Above the wheels, a cart's deck overhangs its girder and needs ribs out to the edge. Design one; eight go on each cart, 480 a year.

Sizes are from the cart's centreline and down from the deck's underside.

- Girder web: outer face at 910 mm.
- Girder top flange: 20 mm thick, under the deck, out to 930.
- Bearing seat: a flat plate, top face 170 down, out to 975.
- Edge channel: 120 deep, open toward the girder, legs from 1,192 to its outer face at 1,245, web 6 thick. Inside, its back is 97 clear between roots of 9 mm radius.

The rib carries 4.2 kN of spread deck load, centred 170 mm out from the web. It is welded to the deck, the web, the seat and the channel, and clears the top flange.

The rib is a 12 mm S235 plate on edge, laser-cut. It stands on the bearing seat out to 975 mm, then its lower edge rises toward the channel, as the bending dies away toward the tip.

At the girder its top corner is cut back on a slant, which passes the top flange and leaves room for that flange's weld. The rib meets the web over a height of 120 mm. There it bends by 4.2 kN × 170 mm = 0.71 kN m, and 12 × 120² / 6 = 28,800 mm³ brings that to 25 MPa.

At the outer end a tongue reaches right to the channel's back. It is 94 mm high, to enter the 97 mm gap, and its corners are cut by 12 mm to miss the 9 mm roots. The full-height part stops 12 mm short of the channel's legs, so nothing has to be trimmed at assembly.

The model, in FreeCAD:

```python
"""End rib. X runs outward from the cart's centreline, and Y up from the lowest point of the wheels' flanges; the deck's underside is at Y = 610."""

import FreeCAD as App
import Part
from FreeCAD import Vector

GAUGE, SIDE_PLAY = 1435, 5.5  # between the heads of 43 kg/m rails
TREAD_R, WHEEL_W, FLANGE_H, FLANGE_T = 250, 130, 25, 25
AXLE_Z = TREAD_R + FLANGE_H
WHEEL_X = GAUGE / 2 - SIDE_PLAY - FLANGE_T + WHEEL_W / 2
DECK_W = 2500
DECK_H = 600
DECK_LIP = 5
THIN, PLATE, THICK = 12, 15, 20  # the frame's three plate thicknesses
DECK_Z = FLANGE_H + DECK_H
UNDER_Z = DECK_Z - PLATE
CHANNEL_H, CHANNEL_W, CHANNEL_T = 120, 53, 6  # No. 12 channel: height, width and web
TONGUE_H, TONGUE_SNIPE = 94, 12  # of the ribs: the rolled channel (GB/T 706) is 97 clear at its back, with R9 roots
EDGE_X, EDGE_Z = DECK_W / 2 - DECK_LIP, UNDER_Z - CHANNEL_H
GIRDER_W = 316
TOP_W = 356
WEB_OUT = WHEEL_X + GIRDER_W / 2
WEB_Z1 = UNDER_Z - THICK
COPE = 30  # corners cut back for the welds and as vents
TOP_COPE = (TOP_W - GIRDER_W) / 2 + COPE
SEAT = 150
SEAT_W = 130
SEAT_TOP_Z = AXLE_Z + SEAT + PLATE


def outline(points):
    """A closed outline."""
    corners = [Vector(x, y, 0) for x, y in points]
    return Part.Face(Part.makePolygon(corners + corners[:1]))


def plate(shape, thickness):
    """A flat plate about its middle plane."""
    return shape.translated(Vector(0, 0, -thickness / 2)).extrude(Vector(0, 0, thickness))


def under_deck(x, way):
    """The corner of a plate that passes the top flange of a girder, from its web at x to the deck."""
    return [(x, WEB_Z1 - COPE), (x + way * (TOP_COPE - COPE), WEB_Z1 - COPE / 2), (x + way * TOP_COPE, UNDER_Z)]


root = [(WEB_OUT, SEAT_TOP_Z), (WEB_OUT + SEAT_W / 2, SEAT_TOP_Z)]

toe, back, low, high = EDGE_X - CHANNEL_W, EDGE_X - CHANNEL_T, EDGE_Z + (CHANNEL_H - TONGUE_H) / 2, UNDER_Z - (CHANNEL_H - TONGUE_H) / 2
tip = [(back - TONGUE_SNIPE, low), (back, low + TONGUE_SNIPE), (back, high - TONGUE_SNIPE), (back - TONGUE_SNIPE, high)]

result = plate(outline([*root, (toe - THIN, low), *tip, (toe - THIN, high), (toe - THIN, UNDER_Z), *reversed(under_deck(WEB_OUT, 1))]), THIN)
Part.show(result)
```
